Please design the seal between a servo motor's connector plate and its housing. It keeps dust and splashes (IP54) out of the window where the leads come up.

Everything is centred on the window, which measures 32 × 38 mm with 4 mm corners. The plate's underside has a groove 3 mm wide and 1.2 mm deep. Its centreline is a rectangle of 34 × 40 mm with 5 mm corners. Four M3 screws pull the plate down until metal meets metal around the groove, and they must not have to fight the seal for it. The housing's face is milled flat.

The joint sees -20 to 110 C for years, with some oil mist. It is opened rarely. The seal goes in upside down, before the plate is turned over. One goes into each of 10,000 motors a year.

Since the plate seats on metal, the groove alone sets the squeeze. I make the gasket 1.5 mm thick for the 1.2 mm groove, a squeeze of 20 per cent that no screw torque can change.

Rubber does not shrink in volume, so it needs somewhere to go. A band 2 mm wide has a section of 3.0 mm² in a groove of 3.6 mm², and it spreads to about 2.5 mm when pressed. It follows the groove's centreline, so it measures 36 × 42 mm outside and 32 × 38 mm inside, and its inner edge lines up with the window.

The line is 139 mm long. At roughly 2 MPa the seal pushes back with 139 × 2 × 2 = 560 N, which four M3 screws take easily.

FKM keeps its spring at 110 C and stands oil. The shape is flat, so one stroke of a steel-rule die cuts it from sheet, and no mould is needed. A little grease holds it in the groove during fitting.

CAD program (build123d, mm):

```python
"""Plate gasket."""

from build123d import *

WINDOW_W = 38
WINDOW_L = 32
WINDOW_R = 4
GASKET_W = 2
GASKET_T = 1.5
GASKET_LINE = (WINDOW_L + GASKET_W, WINDOW_W + GASKET_W, WINDOW_R + GASKET_W / 2)


def gasket_band(width):
    length, breadth, corner = GASKET_LINE
    with BuildSketch() as band:
        RectangleRounded(length + width, breadth + width, corner + width / 2)
        RectangleRounded(length - width, breadth - width, corner - width / 2, mode=Mode.SUBTRACT)
    return band.sketch


with BuildPart() as gasket:
    extrude(gasket_band(GASKET_W), amount=GASKET_T)

result = gasket.part
```
